Inside a hub motor, a wound stator must sit firmly and truly round on a fixed axle. Your part joins them. Zero is the wheel's middle plane, along the axle.

The stator's laminated stack has a 60 mm bore and runs from -12 to 14. It needs a stop at -12. The axle offers a knurled seat of 18.04 mm from -6 to 14, with a 21 mm collar at -6 to stop against.

The magnets turn only 0.5 mm outside the stator, so any runout eats into that gap. The peak torque is 17 N m, reversing constantly.

Keep within 33 mm radius below -12, where the coils' connecting wires run. Stay above -17, where a sensor board lies, and below 20, where the wheel's hub turns. Leads reach the axle at -13, so leave the middle open there. The motor warms up in use. Quantity: 100,000 a year.

Two fits matter, and everything between them only has to carry torque. So this is a ring and a boss joined by a thin web, die-cast in A380, with the seats and the flange turned. The outer seat and the bore are cut in one chucking, which keeps them concentric and protects the 0.5 mm gap.

The outer seat is 60.09 mm for a press fit in the stack. A flange of 32 mm radius, from -16 to -12, is its stop and stays 1 mm inside the wires' limit. The bore is 18 mm and is pressed on the knurl. At that radius 17 N m is 1.9 kN round the seat, which the knurl carries even when the aluminium warms and grows.

The web is 3.5 mm thick, with six round holes. It sits near the middle of the stack, so the hollow below stays free for the leads. Walls of about 3 to 5 mm suit the casting.

The model, in CadQuery:

```python
"""Stator carrier."""

import math
import cadquery as cq

STOCK = 0.4
STACK_Z0 = -12
STACK_Z1 = 14
STATOR_BORE = 60
CARRIER_R, CARRIER_Z = 32, -16
SEAT_D = 18
SEAT_Z = -6
STATOR_PRESS = 0.09


def tan(angle):
    return math.tan(math.radians(angle))


def post(radius, z0, z1, draft):
    """A round boss or core pin that has the radius at z0 and narrows toward z1."""
    height = abs(z1 - z0)
    return cq.Solid.makeCone(radius, radius - height * tan(draft), height, cq.Vector(0, 0, z0), cq.Vector(0, 0, z1 - z0))


def turned(profile):
    """A solid of revolution about z from (radius, z) corners."""
    return cq.Workplane("XZ").polyline(profile).close().revolve(360, (0, 0, 0), (0, 1, 0))


def carrier_casting():
    """The stator carrier as it leaves the die; it parts at the top of its flange."""
    rim, bore, shoulder = STATOR_BORE / 2, SEAT_D / 2 - STOCK, STACK_Z0 + STOCK
    below = [(bore, SEAT_Z - STOCK), (13.2, SEAT_Z - STOCK), (13.6, 2), (26.4, 2), (27.1, CARRIER_Z), (CARRIER_R + STOCK - 0.2, CARRIER_Z), (CARRIER_R + STOCK, shoulder)]
    above = [(rim + 0.8, shoulder), (rim + 0.3, STACK_Z1), (26.9, STACK_Z1), (26.4, 5.5), (13.6, 5.5), (13.2, STACK_Z1), (bore - 0.5, STACK_Z1)]
    pin = post(5.3, 5.5, 2, 3)
    pins = cq.Workplane("XY").polarArray(20, 0, 360, 6).eachpoint(lambda loc: pin.moved(loc))
    return turned(below + above).cut(pins)


def make_stator_carrier():
    rim, bore = (STATOR_BORE + STATOR_PRESS) / 2, SEAT_D / 2
    return (
        carrier_casting()
        .cut(turned([(rim, STACK_Z0), (CARRIER_R, STACK_Z0), (CARRIER_R, CARRIER_Z), (40, CARRIER_Z), (40, STACK_Z1), (rim - 0.5, STACK_Z1), (rim, STACK_Z1 - 0.5)]))
        .cut(turned([(0, SEAT_Z - 1), (15, SEAT_Z - 1), (15, SEAT_Z), (bore + 0.6, SEAT_Z), (bore, SEAT_Z + 0.6), (bore, STACK_Z1), (0, STACK_Z1)]))
    )


result = make_stator_carrier()
```
